A clockwork toy is wound from underneath by thumb and finger, and this key stays on it for good.

- Turns a vertical shaft with a 2.1 mm square end, which is riveted over under the key into a head 3.2 mm across.
- Its upper face seats 12.45 mm above the floor, against a flat part on the same square.
- Must stay at least 4 mm clear of the floor while the toy walks.
- Must keep within 13.5 mm of the shaft's axis; a fixed wire lies beyond.
- Takes 80 N mm from an over-eager hand without bending.
- Comfortable on the fingertips, clean to look at when the toy is turned over.
- 100,000 a year.

Fingers need two faces to push, well apart. A flat bar 22 mm long and 6 mm wide carries a wing at each end, turned down from opposite edges. Everything is one piece of 0.8 mm DC01 from a progressive die, nickel plated.

Each wing is 7 mm long, and the key is 7 mm high overall, which leaves 5.4 mm under it. The wings' middles are 15 mm apart along the bar, so 80 N mm takes 5.3 N on each. Even pushed at its lower edge, a wing sees about 5.3 × 6.6 = 35 N mm at its bend, or 47 MPa.

The lower corners are rounded to 3 mm for the fingertips. The farthest corner turns at a radius of 12.3 mm, inside the wire. The square hole has 0.1 mm of play so that the key drops on freely.

The model, in FreeCAD:

```python
"""Key. A bar with a thumb wing bent down at each end."""

import math

import FreeCAD as App
import Part
from FreeCAD import Vector

BELLY_Z = 13.2  # underside
ARBOR_SQUARE = 2.1
PAWL_T = 0.25
PAWL_GAP = 0.5
PAWL_Z = BELLY_Z - PAWL_GAP - PAWL_T
KEY_T, KEY_SPAN, KEY_W, WING_L, WING_H, WING_R = 0.8, 22.0, 6.0, 7.0, 7.0, 3.0
WING_NECK = 0.8
KEY_Z = PAWL_Z - KEY_T
SQUARE_PLAY = 0.1


def wing_section(x):
    """The section of a bent strip."""
    inner, outer = KEY_T, 2 * KEY_T
    root_y = KEY_W / 2
    bend_y = root_y + WING_NECK
    bend_z = KEY_Z - inner
    tip_z = bend_z - (WING_H - 2 * KEY_T)
    c = math.sqrt(0.5)

    def p(y, z):
        return Vector(x, y, z)

    return Part.Face(Part.Wire([
        Part.makeLine(p(root_y, PAWL_Z), p(bend_y, PAWL_Z)),
        Part.Arc(
            p(bend_y, PAWL_Z),
            p(bend_y + outer * c, bend_z + outer * c),
            p(bend_y + outer, bend_z),
        ).toShape(),
        Part.makeLine(p(bend_y + outer, bend_z), p(bend_y + outer, tip_z)),
        Part.makeLine(p(bend_y + outer, tip_z), p(bend_y + inner, tip_z)),
        Part.makeLine(p(bend_y + inner, tip_z), p(bend_y + inner, bend_z)),
        Part.Arc(
            p(bend_y + inner, bend_z),
            p(bend_y + inner * c, bend_z + inner * c),
            p(bend_y, KEY_Z),
        ).toShape(),
        Part.makeLine(p(bend_y, KEY_Z), p(root_y, KEY_Z)),
        Part.makeLine(p(root_y, KEY_Z), p(root_y, PAWL_Z)),
    ]))


section = wing_section(KEY_SPAN / 2 - WING_L)
wing = section.extrude(Vector(WING_L, 0, 0))
wing_bottom = PAWL_Z - WING_H
wing = wing.makeFillet(WING_R, [
    e for e in wing.Edges
    if abs(e.CenterOfMass.z - wing_bottom) < 1e-4 and abs(e.Length - KEY_T) < 1e-4
])

key = Part.makeBox(KEY_SPAN, KEY_W, KEY_T, Vector(-KEY_SPAN / 2, -KEY_W / 2, KEY_Z))
# the two opposite corners without a wing are rounded
key = key.makeFillet(WING_R, [
    e for e in key.Edges
    if abs(e.CenterOfMass.z - (KEY_Z + KEY_T / 2)) < 1e-4
    and e.CenterOfMass.x * e.CenterOfMass.y < 0
])
square = ARBOR_SQUARE + SQUARE_PLAY
key = key.cut(Part.makeBox(square, square, KEY_T + 2, Vector(-square / 2, -square / 2, KEY_Z - 1)))
key = key.multiFuse([wing, wing.rotated(Vector(0, 0, 0), Vector(0, 0, 1), 180)]).removeSplitter()

result = key
Part.show(result)
```
